This is the left foot of a 195 g two-legged walking toy, which must balance on it alone for half of each stride.

Datum: the floor under the leg's sole, midway in its thickness and in line with the hip, x to the rear, y toward the body's centre plane, which is 35.5 mm away.

- It carries a wooden leg with a sole 9 mm thick, from x = -20 to 15.5, edges rounded to 1 mm. A 2.6 x 8 tapping screw holds it at x = 0; at least 6 mm must enter the wood.
- The leg must lean 4 degrees outward.
- The body's weight acts about 29 mm inward, and moves from near the hip to 36 mm ahead of it.
- The other foot passes overhead: beyond y = 20 stay under 8 mm high, and end before y = 55.
- Load: 2 N anywhere on the foot, 17 N straight down the leg.
- See-through, to match the toy's other clear parts.
- 20,000 a year.

The weight lies well inside the leg, so the foot has to reach in under the body. A full plate would be heavy. I use one strip, 7.6 mm wide and 2.8 mm thick, that runs under the leg and turns inward at both ends as two prongs. They reach 46 mm in, 48 mm ahead of the hip and 34 mm behind it.

A rib 2 mm wide along the top makes the strip 4.5 mm high. With 2 N at a prong's end, 38 mm out, the bending stress in the prong is about 2 × 38 / 10.6 = 7 MPa. The stress is highest where the strip leaves the seat at the toe. There the load lies 20 mm ahead and 46 mm to the side: it bends the strip with 2 × 20 / 10.6 = 3.8 MPa and twists it with 2 × 46 / (0.262 × 7.6 × 2.8²) = 5.9 MPa. Together that is √(3.8² + 3 × 5.9²) = 11 MPa, little for clear polycarbonate.

The seat's top is tilted 4 degrees, which gives the lean. A fence 1.3 mm high at toe, heel and outer side locates the sole, and the inner side stays open. Underneath, three pockets leave a 1.6 mm floor, so the block cools evenly and the screw's head disappears. With that floor the screw enters the wood by 6.4 mm. Everything draws up or down from the sole, so the mould needs no slides.

The model, in build123d:

```python
"""Left foot."""

from functools import cache
from math import radians, tan
from build123d import *

BOARD = 9
FIX_CLEAR = 2.9
ANKLE_X = 0  # the screw that goes up into the leg
NEST_PLAY = 0.25
FOOT_PATH = [(-41.5, 42), (-44, 9), (-31, 0), (21, 0), (28, 9), (30, 42)]
FOOT_W, FOOT_T, FOOT_RIB_W, FOOT_RIB_HIGH, FOOT_BEND_R = 7.6, 2.8, 2, 1.7, 6
SEAT_FROM, SEAT_TO, SEAT_HALF, SEAT_HIGH, SEAT_WALL, SEAT_RIB, SEAT_FLOOR, FENCE_HIGH = -21.6, 17.3, 6.1, 5.3, 1.4, 1.1, 1.6, 1.3
SOLE_WEDGE = 4  # the seat's top rises inward, so that the body leans over the foot it stands on
DRAFT = 1
BLEND = 0.5


def band(path, width, radius):
    """A strip with round ends along a path with rounded bends."""
    with BuildSketch(mode=Mode.PRIVATE) as sketch:
        with BuildLine():
            FilletPolyline(*path, radius=radius)
            offset(amount=width / 2)
        make_face()
    return sketch.sketch


def block(x0, x1, y0, y1, z0, z1, draft=DRAFT, radius=0):
    """A drafted block that has its full size at z0 and narrows toward z1."""
    with BuildPart(mode=Mode.PRIVATE) as part:
        with BuildSketch(Plane.XY.offset(z0)), Locations(((x0 + x1) / 2, (y0 + y1) / 2)):
            RectangleRounded(x1 - x0, y1 - y0, radius) if radius else Rectangle(x1 - x0, y1 - y0)
        extrude(amount=z1 - z0, taper=draft)
    return part.part


def post(x, y, d, z0, z1, draft=DRAFT):
    """A drafted round post that is d across at z0 and narrows toward z1."""
    high = abs(z1 - z0)
    return Solid.make_cone(d / 2, d / 2 - high * tan(radians(draft)), high, Plane((x, y, z0), z_dir=(0, 0, z1 - z0))) if draft else Solid.make_cylinder(d / 2, high, Plane((x, y, min(z0, z1))))


def edges_at(part, *heights):
    """The edges that lie level at these heights."""
    return [e for e in part.edges() if any(all(abs((e @ t).Z - z) < 1e-6 for t in (0, 0.5)) for z in heights)]


@cache
def make_left_foot():
    seat_top = Plane((0, 0, SEAT_HIGH)).rotated((SOLE_WEDGE, 0, 0))
    seat_middle, seat_len = (SEAT_FROM + SEAT_TO) / 2, SEAT_TO - SEAT_FROM
    pockets = [(SEAT_FROM + SEAT_WALL, ANKLE_X - 3 - SEAT_RIB), (ANKLE_X - 3, ANKLE_X + 3), (ANKLE_X + 3 + SEAT_RIB, SEAT_TO - SEAT_WALL)]
    with BuildPart() as rooms:
        for x0, x1 in pockets:
            add(block(x0, x1, SEAT_WALL - SEAT_HALF, SEAT_HALF - SEAT_WALL, 0, SEAT_HIGH, radius=0.8))
        split(bisect_by=seat_top.offset(-SEAT_FLOOR), keep=Keep.BOTTOM)
    with BuildPart() as foot:
        extrude(band(FOOT_PATH, FOOT_W, FOOT_BEND_R), amount=FOOT_T)
        extrude(band(FOOT_PATH, FOOT_RIB_W, FOOT_BEND_R).moved(Pos(0, 0, FOOT_T)), amount=FOOT_RIB_HIGH)
        fillet(edges_at(foot, FOOT_T, FOOT_T + FOOT_RIB_HIGH), BLEND)
        add(block(SEAT_FROM, SEAT_TO, -SEAT_HALF, SEAT_HALF, 0, SEAT_HIGH + 3, radius=2))
        split(bisect_by=seat_top.offset(FENCE_HIGH), keep=Keep.BOTTOM)
        # The wooden sole sits between a fence at toe, heel and outer side
        with Locations(seat_top.location * Pos(seat_middle, -BOARD / 2 - NEST_PLAY)):
            Box(seat_len - 2 * SEAT_WALL, 2 * SEAT_HALF, 3, align=(Align.CENTER, Align.MIN, Align.MIN), mode=Mode.SUBTRACT)
        add(rooms.part, mode=Mode.SUBTRACT)
        add(post(ANKLE_X, 0.1, FIX_CLEAR + 0.2, 0, SEAT_HIGH + 1, 0), mode=Mode.SUBTRACT)
    return foot.part


result = make_left_foot()
```
